This part is the backbone of a small racing quadcopter: it carries the four motors and everything else. Take the middle of the four motors as origin, x to the tail and y to the right.

- Motors at x ±52.5, y ±46.25 mm, each 14.4 mm across. Each takes four M2 screws from below on a 9 mm circle, at 45 degrees to the line from the origin. A 3.25 mm shaft clip hangs below the motor's seat, in the centre.
- M2 posts, 3.5 mm across, at (-29.5, ±10) and (30, 0).
- Controller pattern for M2 screws at (0, ±18) and (±18, 0).
- Three 1.1 mm leads run side by side from each motor to the middle.

With the body held, 40 N up or down at any motor must not bend it for good. It flies over grass in dry weather, and every gram counts. We cannot cut fibre laminate. We need 200 a year.

The 40 N push sets the thickness. I make arms and body in one piece of 7075-T6, 2.5 mm thick, with arms 5 mm wide, which also gives the three leads a bed. At the root of a rear arm the stress is 40 × 47.5 / 5.08 = 374 MPa, against a yield of about 500. At 2 mm thick it would be about 590.

The plate is routed with a 3 mm cutter and anodised. Inside corners are 2 mm or more, and the arms blend into the motor pads with 4 mm radii. The pads are 14.5 mm across, so they cover the motor from below and leave 1.65 mm outside the screw holes. The 4.2 mm centre hole clears the shaft clip by almost 0.5 mm all round.

Two round lobes reach out to the side controller screws, so the body itself stays 26 mm wide. Two windows in the body take out about 3 g. The top outer edge has a 0.3 mm chamfer.

The model, in CadQuery:

```python
"""Bottom plate."""

from math import atan2, degrees, hypot, sqrt
import cadquery as cq

M2_CLEAR = 2.2
MOTOR_X, MOTOR_Y = 52.5, 46.25
CORNERS = [(-1, -1), (-1, 1), (1, 1), (1, -1)]
ARM_ANGLES = [degrees(atan2(sy * MOTOR_Y, sx * MOTOR_X)) for sx, sy in CORNERS]
ARM_L = hypot(MOTOR_X, MOTOR_Y)
PLATE_T = 2.5
PLATE_EDGE = 0.3
ARM_W, PAD_D, PAD_BLEND, ARM_BLEND, CROTCH_R = 5, 14.5, 4, 10, 2
BODY_Y, LOBE_R, EYE_R = 13, 3.2, 3
TAIL_ROOT = (15, 12)
MOTOR_PCD, SHAFT_CLEAR = 9, 4.2  # the 1103 mount: 4 x M2 on a 9 mm circle
PLATE_WINDOWS = [(-23.5, 5, 18, 2), (0, 28, 13, 4)]  # x, length, width, corner radius
FRONT_X, FRONT_Y, REAR_X = -29.5, 10, 30
POSTS = [(FRONT_X, -FRONT_Y), (FRONT_X, FRONT_Y), (REAR_X, 0)]
FC_PITCH = 25.5
FC_REACH = FC_PITCH / sqrt(2)
FC_POSTS = [(0, -FC_REACH), (FC_REACH, 0), (0, FC_REACH)]


def both_sides(half):
    return half + [(x, -y) for x, y in reversed(half) if y]


def near(places, reach):
    """A test for edges centred within reach of any (x, y) place."""
    return lambda e: any(hypot(e.Center().x - x, e.Center().y - y) < reach for x, y in places)


motors = [(sx * MOTOR_X, sy * MOTOR_Y) for sx, sy in CORNERS]
nose = FRONT_X - EYE_R

plate = (
    cq.Workplane("XY")
    .polyline(both_sides([(nose, BODY_Y), (TAIL_ROOT[0], BODY_Y), TAIL_ROOT, (REAR_X + 2 * EYE_R, 0)]))
    .close()
    .extrude(PLATE_T)
    .edges("|Z and (<X or >X)")
    .fillet(EYE_R)
)
for angle in ARM_ANGLES[:2]:
    arm = cq.Workplane("XY").rect(2 * ARM_L, ARM_W).extrude(PLATE_T)
    plate = plate.union(arm.rotate((0, 0, 0), (0, 0, 1), angle))
plate = plate.union(cq.Workplane("XY").pushPoints(motors).circle(PAD_D / 2).extrude(PLATE_T))
plate = plate.union(
    cq.Workplane("XY").slot2D(2 * FC_REACH + 2 * LOBE_R, 2 * LOBE_R, 90).extrude(PLATE_T)
)

root = BODY_Y * MOTOR_X / MOTOR_Y
spread = ARM_W / 2 * ARM_L / MOTOR_Y
pad_share = 1 - PAD_D / 2 / ARM_L
pad_roots = [(x * pad_share, y * pad_share) for x, y in motors]
arm_roots = [(sx * (root - spread), sy * BODY_Y) for sx, sy in CORNERS]
lobe_roots = [(sx * LOBE_R, sy * BODY_Y) for sx, sy in CORNERS]
front_roots = [(-root - spread, sy * BODY_Y) for sy in (-1, 1)]
tail_roots = [(TAIL_ROOT[0], sy * TAIL_ROOT[1]) for sy in (-1, 1)]
for places, reach, radius in [
    (pad_roots, 3, PAD_BLEND),
    (arm_roots, 0.5, ARM_BLEND),
    (lobe_roots, 0.5, CROTCH_R),
    (front_roots, 0.5, CROTCH_R),
    (tail_roots, 2, CROTCH_R),
]:
    plate = plate.edges("|Z").filter(near(places, reach)).fillet(radius)

plate = plate.faces(">Z").edges().chamfer(PLATE_EDGE)

for x, length, width, radius in PLATE_WINDOWS:
    window = (
        cq.Workplane("XY")
        .box(length, width, PLATE_T, centered=(True, True, False))
        .edges("|Z")
        .fillet(radius)
    )
    plate = plate.cut(window.translate((x, 0, 0)))

plate = plate.cut(
    cq.Workplane("XY")
    .pushPoints(POSTS + FC_POSTS + [(-FC_REACH, 0)])
    .circle(M2_CLEAR / 2)
    .extrude(PLATE_T)
)
plate = plate.cut(cq.Workplane("XY").pushPoints(motors).circle(SHAFT_CLEAR / 2).extrude(PLATE_T))
for (x, y), angle in zip(motors, ARM_ANGLES):
    plate = plate.cut(
        cq.Workplane("XY", origin=(x, y, 0))
        .polarArray(MOTOR_PCD / 2, angle + 45, 360, 4)
        .circle(M2_CLEAR / 2)
        .extrude(PLATE_T)
    )

result = plate
```
